- Keeps a belt pulley at its height above the top bearing of a mower's blade spindle, and turns with them at 4500 rpm.
- Below: the bearing's inner ring. Its flat face runs from 26.2 to 33.6 mm in diameter; outside that is a seal that stands still.
- Above: a pulley hub 46 mm across or, on two spindles of three, a spacer ring that lifts the hub further. Either must start 6.8 mm over the bearing.
- Through it: a 24 mm shaft.
- An M10 bolt at the shaft's end clamps the whole stack with about 27 kN.
- Under a cover, but dusty and damp.
- 900 a year.

The collar has to carry the clamp load into the inner ring and touch nothing that stands still. An outside diameter of 32 mm stays on the ring's face and clear of the seal. The bore is 24.2 mm, so it slides over the 24 mm shaft.

Length is the size that matters: both faces are turned to 6.8 mm, which puts the pulley in line with its belt. Chamfers of 0.3 mm take off the burrs that would tilt it.

On the ring the contact runs from 26.2 to 31.4 mm in diameter, or 235 mm². At 27 kN the pressure is 115 MPa, which free-cutting steel bears. That steel also turns quickly from bar, with short chips. Zinc plating keeps off rust.

CAD program (build123d, mm):

```python
"""Pulley collar."""

from functools import cache
from build123d import *

PULLEY_COLLAR = 6.8
SHAFT_D = 24
SHAFT_COLLAR = 32
LOW = (Align.CENTER, Align.CENTER, Align.MIN)


def sleeve(outside, bore, length):
    with BuildPart() as part:
        Cylinder(outside / 2, length, align=LOW)
        Cylinder(bore / 2, length, align=LOW, mode=Mode.SUBTRACT)
        chamfer(part.edges().filter_by(GeomType.CIRCLE), 0.3)
    return part.part


@cache
def make_pulley_collar():
    return sleeve(SHAFT_COLLAR, SHAFT_D + 0.2, PULLEY_COLLAR)


result = make_pulley_collar()
```
